Needed: the roof of a robot's lift-out water tank, 100,000 a year. The tank below is clear polycarbonate, open at the top, with 1.5 mm walls; the joint must stay tight for life.

Datum: the middle of the tank's straight front wall, outside; y runs rearward, in mm.
- Tank outline: 138 wide; the rear is an arc of radius 149 about y = -64.5; corners 5.
- A lid shuts 1.7 above the tank's rim. Nothing may touch it.
- At (20, 33.5) a finger bridge, 25.5 long, 10 wide and 13.8 high, is fixed below that level, with room for a finger on both sides.
- At (-35, 30.5) a soft plug with an 18.5 neck fills the tank. Its flap, 1.3 thick, has a radius of 11.9 and tapers to a tab of radius 4.9, 19 further back. A fingertip must get under the tab.
- Lifting a full tank: 7 N, snatched 20 N.

Everything has to stay under a lid only 1.7 mm above the rim, so grip and plug are sunk into the roof. I mould it in clear polycarbonate like the tank. The two then weld together, and the water stays in view.

The plate is 1.5 mm thick. A rib 2 mm deep runs just inside the tank's walls with 0.1 mm of play and centres the top for welding. A flat plate on the tank's flat rim would not be sure to give a tight joint: an ultrasonic weld needs a pointed ridge there to melt evenly all round. So the plate's underside has a ridge 0.5 mm high with a 60° point, running all round 0.75 mm inside the edge, over the middle of the tank's wall. Melted and spread over the wall's 1.5 mm, it leaves a film of at most 0.1 mm. The plate then ends 1.6 mm above the rim, still 0.1 mm clear of the lid.

The grip's pocket is 26 x 46 mm and 14 mm deep, which leaves 18 mm on each side of the bridge for a finger. Its walls are 1.8 mm.

The plug's flap lies in a recess 1.5 mm deep, with 0.4 mm round it, so it ends 0.2 mm below the surface. Its neck is squeezed in an 18 mm hole. Behind the hole, under the end of the tab, a round scoop 18 mm across and 7 mm deep lets a fingertip in. All pockets open upward, and the rib and the ridge point down, so the mould needs no slides.

The part in build123d (millimetres):

```python
"""Tank top, the right way up. The brief's datum lies at (0, 64.5) here, and the tank's rim at z = 71.7."""

import math
from build123d import *

def sin(degrees):
    return math.sin(math.radians(degrees))


def cos(degrees):
    return math.cos(math.radians(degrees))


def polar(radius, degrees, about=(0, 0)):
    return about[0] + radius * cos(degrees), about[1] + radius * sin(degrees)


DRAFT = 0.6
THIN = 1.8
BOX_TOP = 73.2
TANK_X = 69
TANK_Y = 64.5
TANK_R = 149
TANK_WALL = 1.5
FILLER = (-35, 95)
FILLER_D = 18


def rect(x0, x1, y0, y1, r=0, grow=0):
    with BuildSketch() as outline:
        with Locations(((x0 + x1) / 2, (y0 + y1) / 2)):
            size = abs(x1 - x0) + 2 * grow, abs(y1 - y0) + 2 * grow
            RectangleRounded(*size, r + grow) if r else Rectangle(*size)
    return outline.sketch


def discs(d, *points):
    with BuildSketch() as outline:
        with Locations(*(points or [(0, 0)])):
            Circle(d / 2)
    return outline.sketch


def link(a, ra, b, rb):
    """Two circles and the tangents between them."""
    way = math.degrees(math.atan2(b[1] - a[1], b[0] - a[0]))
    side = math.degrees(math.acos((ra - rb) / math.dist(a, b)))
    with BuildSketch() as outline:
        with BuildLine():
            ThreePointArc(polar(ra, way + side, a), polar(ra, way + 180, a), polar(ra, way - side, a))
            Line(polar(ra, way - side, a), polar(rb, way - side, b))
            ThreePointArc(polar(rb, way - side, b), polar(rb, way, b), polar(rb, way + side, b))
            Line(polar(rb, way + side, b), polar(ra, way + side, a))
        make_face()
    return outline.sketch


def prism(sketch, z0, z1, draft=DRAFT, on=Plane.XY):
    """The sketch extruded from z0 to z1, narrowing toward z1 by the draft."""
    base, way, solids = on.offset(z0), on.z_dir * math.copysign(1, z1 - z0), []
    for face in sketch.faces():
        solid = Solid.extrude(base * face, way * abs(z1 - z0))
        walls = [f for f in solid.faces() if abs(f.normal_at().dot(way)) < 0.5]
        solids.append(solid.draft(walls, Plane(base.origin, z_dir=way), draft) if draft else solid)
    return Part(solids)


def pad(sketch, z0, z1, draft=DRAFT, on=Plane.XY):
    add(prism(sketch, z0, z1, draft, on))


def pocket(sketch, mouth, floor, draft=DRAFT, on=Plane.XY):
    cut(prism(sketch, mouth, floor, draft, on))


def cut(*tools):
    add([solid for tool in tools for solid in tool.solids()], mode=Mode.SUBTRACT)


def holes(d, points, z0, z1, on=Plane.XY):
    pocket(discs(d, *points), z0, z1, 0, on)


FAR = 220


def tank_outline(grow=0):
    with BuildSketch() as outline:
        add(rect(-TANK_X, TANK_X, TANK_Y, FAR, grow=grow) & discs(2 * (TANK_R + grow)))
        fillet(outline.vertices(), 5 + grow)
    return outline.sketch


TANK_GRIP = (20, 98)
GRIP_DEPTH = 14
GRIP_L = 26
GRIP_W = 46


def grip(x, y, grow=0):
    """A pocket with 18 mm for a finger on each side of its bridge."""
    return rect(x - GRIP_L / 2, x + GRIP_L / 2, y - GRIP_W / 2, y + GRIP_W / 2, 3, grow)


TANK_RIM = BOX_TOP - TANK_WALL
RIDGE_W, RIDGE_H = 0.6, 0.5  # the weld's ridge, at its foot; with walls of 30 degrees it ends in a point 0.02 wide
FILLER_SCOOP = FILLER[0], FILLER[1] + 27


def filler_recess(grow=0):
    return link(FILLER, FILLER_D / 2 + 3.3 + grow, (FILLER[0], FILLER[1] + 19), 5.3 + grow)


with BuildPart() as top:
    pad(tank_outline(), TANK_RIM, BOX_TOP, 0)
    pad(tank_outline(-TANK_WALL - 0.1) - tank_outline(-TANK_WALL - 1.4), TANK_RIM, TANK_RIM - 2, 0)
    pad(tank_outline((RIDGE_W - TANK_WALL) / 2) - tank_outline((-RIDGE_W - TANK_WALL) / 2), TANK_RIM, TANK_RIM - RIDGE_H, 30)  # it melts into the tank's rim
    pad(grip(*TANK_GRIP, THIN), TANK_RIM, BOX_TOP - GRIP_DEPTH - THIN)
    pocket(grip(*TANK_GRIP), BOX_TOP, BOX_TOP - GRIP_DEPTH)
    pad(filler_recess(THIN), TANK_RIM, TANK_RIM - TANK_WALL, 0)
    pad(discs(FILLER_D + 2 * THIN, FILLER_SCOOP), TANK_RIM, BOX_TOP - 7 - THIN)
    pocket(filler_recess(), BOX_TOP, TANK_RIM, 0)
    pocket(discs(FILLER_D, FILLER_SCOOP), BOX_TOP, BOX_TOP - 7)  # a fingertip gets under the plug's tab here
    holes(FILLER_D, [FILLER], TANK_RIM - 3, BOX_TOP)

result = top.part
```
